This shaft carries the rotor of a 120 W drum motor and drives the first gear stage. Zero is the motor-side face of the front bearing; minus is towards the gears.

- Bearings: two of 10 × 26 × 8 mm, at −8 to 0 and 107 to 115 mm. Their inner rings turn with the shaft.
- The front bearing is already in its shield when the shaft is pressed in from the motor side, gear end first.
- Rotor core: 12.5 mm bore, from 23 to 87 mm. Cast rings with a 17 mm bore project 12 mm from both its ends.
- Wheel to be driven at 54:11: 54 teeth, normal module 0.6, left-hand helix 12.84°, profile shift −0.4, from −27.5 to −17.5 mm, 20 mm off the axis.
- Room ends at −29 and 119 mm.
- Torque 0.41 Nm at 2,778 rpm, 2.5 times that at a cold start; both directions.
- Runs in oil. 4,000 a year.

Making pinion and shaft in one piece avoids a joint on a pinion only 8.3 mm across. That size also lets the teeth pass through the front bearing's 10 mm bore at assembly.

The pinion has 11 teeth, shifted out by 0.4 to counter undercutting, and is 11 mm long, so it covers the wheel by 0.5 mm at each end. Behind it a 5.6 mm neck, just under the tooth roots, gives the hob somewhere to run out. The neck is the weak point. At a cold start the tooth force is about 325 N, which gives 325 × 7.5 mm / 17.2 mm³ = 142 N/mm² in bending.

A 14 mm collar separates the front bearing from the core and positions both. Beyond it the diameters fall from 12.53 to 12 and 10 mm, so core and rear bearing are pressed on from the back. The core's seat is 0.03 mm tight.

I turn the shaft in 16MnCr5, hob the teeth, case-harden it for wear, and grind the three seats.

The part in CadQuery (millimetres):

```python
"""Rotor shaft. The brief's zero, the motor-side face of the front bearing, is at z = 109 here; smaller z is towards the gears."""

from math import acos, atan, cos, degrees, hypot, pi, radians, sin, tan
import cadquery as cq

OFFSET, SHIFT, TOPPING, BACKLASH = 20, 0.4, 0.1, 0.04
FAST_M, ROTOR_TEETH, WHEEL_TEETH = 0.6, 11, 54
HELIX = degrees(acos(FAST_M * (ROTOR_TEETH + WHEEL_TEETH) / (2 * OFFSET)))
WHEEL_FACE = 10
GEARBOX_Z = 46
GEARBOX_HUB_L = 34
SKIRT_L = 18
CUP_L = 34
FRONT_SEAT_Z = 23
REAR_SEAT_Z = 20
STACK_L = 64
ROTOR_BEARING = (10, 26, 8)  # ISO 15 6000
ROTOR_FACE, NECK_D, NECK_L, ROTOR_COLLAR_D, CORE_SEAT_D, CORE_GRIP, ROTOR_TAIL_D = 11, 5.6, 2, 14, 12.5, 0.03, 12
JOURNAL_D = ROTOR_BEARING[0] + 0.005
SHIELD_Z = GEARBOX_Z + GEARBOX_HUB_L + SKIRT_L
STATOR_Z = SHIELD_Z + CUP_L
FLANGE_Z = STATOR_Z + STACK_L
WHEEL_Z = GEARBOX_Z + GEARBOX_HUB_L + 1.5
ROTOR_Z = WHEEL_Z - (ROTOR_FACE - WHEEL_FACE) / 2
FRONT_BEARING_Z = STATOR_Z - FRONT_SEAT_Z - ROTOR_BEARING[2]
REAR_BEARING_Z = FLANGE_Z + REAR_SEAT_Z


def section(points):
    """Half section of a round piece from (diameter, z)."""
    return cq.Workplane("XZ").polyline([(d / 2, z) for d, z in points]).close()


def polar(r, angle):
    return r * cos(radians(angle)), r * sin(radians(angle))


def pitch_d(module, teeth, helix=0):
    return module * teeth / cos(radians(helix))


def tip_d(module, teeth, shift, helix=0):
    return pitch_d(module, teeth, helix) + 2 * module * (1 + shift - TOPPING * (teeth < 17))


def flanks(module, teeth, shift, helix=0, backlash=BACKLASH):
    """Rising and falling 20 degree involute flank of each tooth, as points; the first tooth is on +x."""
    pitch_r, tip = pitch_d(module, teeth, helix) / 2, tip_d(module, teeth, shift, helix) / 2
    root = pitch_r + module * (shift - 1.25)
    pressure = atan(tan(radians(20)) / cos(radians(helix)))
    base = pitch_r * cos(pressure)
    at_base = (pi / 2 + 2 * shift * tan(radians(20))) / teeth - backlash / (2 * pitch_r) + tan(pressure) - pressure
    radii = [root + (tip - root) * i / 5 for i in range(6)]
    roll = [acos(min(1, base / r)) for r in radii]
    half = [(r, degrees(at_base - tan(a) + a)) for r, a in zip(radii, roll)]
    return [flank for k in range(teeth) for flank in ([polar(r, 360 * k / teeth - a) for r, a in half],
                                                      [polar(r, 360 * k / teeth + a) for r, a in half[::-1]])]


def gear_outline(sides):
    outline = cq.Workplane("XY").moveTo(*sides[0][0])
    for flank, following in zip(sides, sides[1:] + sides[:1]):
        outline = outline.spline(flank[1:], includeCurrent=True).radiusArc(following[0], -hypot(*flank[-1]))
    return outline.close()


def helical(teeth, shift, helix, width):
    """First-stage teeth from z = 0, with a tooth on +x at half their width."""
    twist = degrees(2 * width * tan(radians(helix)) / pitch_d(FAST_M, teeth, helix))
    teeth_outline = gear_outline(flanks(FAST_M, teeth, shift, helix))
    return teeth_outline.twistExtrude(width, twist).rotate((0, 0, 0), (0, 0, 1), -twist / 2)


ROTOR_END = REAR_BEARING_Z + ROTOR_BEARING[2] + 0.5
ROTOR_FRONT = [(NECK_D, ROTOR_Z + ROTOR_FACE), (NECK_D, ROTOR_Z + ROTOR_FACE + NECK_L), (JOURNAL_D - 1, FRONT_BEARING_Z - 1.5),
               (JOURNAL_D, FRONT_BEARING_Z - 0.5), (JOURNAL_D, STATOR_Z - FRONT_SEAT_Z), (ROTOR_COLLAR_D, STATOR_Z - FRONT_SEAT_Z)]
ROTOR_REAR = [(ROTOR_COLLAR_D, STATOR_Z), (CORE_SEAT_D + CORE_GRIP, STATOR_Z), (CORE_SEAT_D + CORE_GRIP, FLANGE_Z), (ROTOR_TAIL_D, FLANGE_Z + 1),
              (ROTOR_TAIL_D, REAR_BEARING_Z), (JOURNAL_D, REAR_BEARING_Z), (JOURNAL_D, ROTOR_END - 0.5), (JOURNAL_D - 1, ROTOR_END)]

shaft = (
    section([(0, ROTOR_Z + ROTOR_FACE), *ROTOR_FRONT, *ROTOR_REAR, (0, ROTOR_END)])
    .revolve(360, (0, 0, 0), (0, 1, 0))
    .union(helical(ROTOR_TEETH, SHIFT, HELIX, ROTOR_FACE).translate((0, 0, ROTOR_Z)))
)

result = shaft
```
